We need a fitting between the regulator of a benchtop aspirator and the nozzle for the lab's vacuum hose. It brings the nozzle out to the stand's open side, where a hose can be pushed on.

Datum is the regulator's port face; the axis is level. The port is G1/4, threaded to 8.6 mm deep, with a recess 16.8 mm across and 1.2 mm deep for an O-ring 13 x 1.5. The nozzle has a G1/4 thread 12 mm long and no flange, so it must seal at its end face, on an O-ring 8 x 1.5. Beyond its thread it is 38 mm long, and its tip must pass the stand's edge, 50 mm from the datum. The stand's floor lies 12 mm below the axis.

Pushing a hose on takes up to 50 N. Inside there may be full vacuum; keep a clear bore of at least 4 mm. Ethanol wipes reach it. Output is 3,000 a year.

The nozzle's thread is too long for the port, and its tip would end 12 mm inside the stand's edge. This fitting stands out by 16 mm, takes the whole thread and puts the tip 4 mm outside.

It is injection moulded in PP. The male thread is 6.5 mm long, so it can't bottom in the port. A round collar, 17.8 mm across at its face, covers the port's recess and squeezes the O-ring from 1.5 to 1.2 mm.

The socket is 12 mm deep. At its floor the nozzle's end lands on a rim of 8 mm, and a groove 1.2 mm deep round that rim holds the small O-ring, squeezed by 20% as well. The bore narrows from 5.6 to 5.2 mm, for draft.

The hexagon is 18 mm across flats. Its corners stay at least 1.7 mm above the floor as it turns. It also holds the piece in the mould while a pin unscrews from the socket and a sleeve from the male thread.

The model, in build123d:

```python
"""Port adapter. z = 0 is the regulator's port face; Z is the level axis, and runs out toward the nozzle."""

from math import radians, tan
from build123d import *

DRAFT = 1                                                   # degrees, on moulded walls
LEAN = tan(radians(DRAFT))
CUT = Mode.SUBTRACT
G14 = (13.16, 1.337)
G14_R = G14[0] / 2
G14_L = 12
G14_SHORT = 6.5
HEX = 18
SEAT_H = 1.2
RIM_D, RIM_BORE, SOCKET_GROOVE = 8, 5.6, 11.6               # groove of an O-ring 8 x 1.5, inside the thread's root
PORT_L = 16
PORT_HEX = 5


def turned(*points, mode=Mode.ADD):
    """Revolves the outline (radius, height) about Z; a third number rounds that corner."""
    with BuildSketch(Plane.XZ) as outline:
        Polygon(*[p[:2] for p in points], align=None)
        for p in points:
            if len(p) > 2:
                fillet(outline.vertices().sort_by_distance((p[0], p[1], 0))[0], p[2])
    return revolve(outline.sketch, Axis.Z, mode=mode)


def drafted(d, z0, z1, mode=Mode.ADD):
    """A round post or hole about Z that is d across at z0 and narrows toward z1."""
    return turned((0, z0), (d / 2, z0), (d / 2 - LEAN * abs(z1 - z0), z1), (0, z1), mode=mode)


def hexagon(z0, z1):
    with BuildSketch(Plane.XY.offset(z0)) as flats:
        RegularPolygon(HEX / 2, 6, major_radius=False)
        fillet(flats.vertices(), 1)
    extrude(flats.sketch, z1 - z0, taper=DRAFT)


def socket(floor, mouth):
    """A G1/4 socket: the nozzle lands on a rim at floor, and squeezes the O-ring round it."""
    turned((0, floor), (RIM_D / 2, floor), (RIM_D / 2, floor - SEAT_H), (SOCKET_GROOVE / 2, floor - SEAT_H), (SOCKET_GROOVE / 2, floor - 0.4),
           (G14_R, floor - 0.4), (G14_R, mouth), (0, mouth), mode=CUT)


def adapter(hex_z, length):
    """The outside of an adapter: G1/4, a round collar over the O-ring, and a hexagon."""
    turned((0, -G14_SHORT), (G14_R, -G14_SHORT), (G14_R, 0), (HEX / 2 - 0.1, 0), (HEX / 2, hex_z), (0, hex_z))
    hexagon(hex_z, length)


with BuildPart() as fitting:
    adapter(PORT_HEX, PORT_L)
    socket(PORT_L - G14_L, PORT_L)
    drafted(RIM_BORE, PORT_L - G14_L, -G14_SHORT, CUT)

result = fitting.part
```
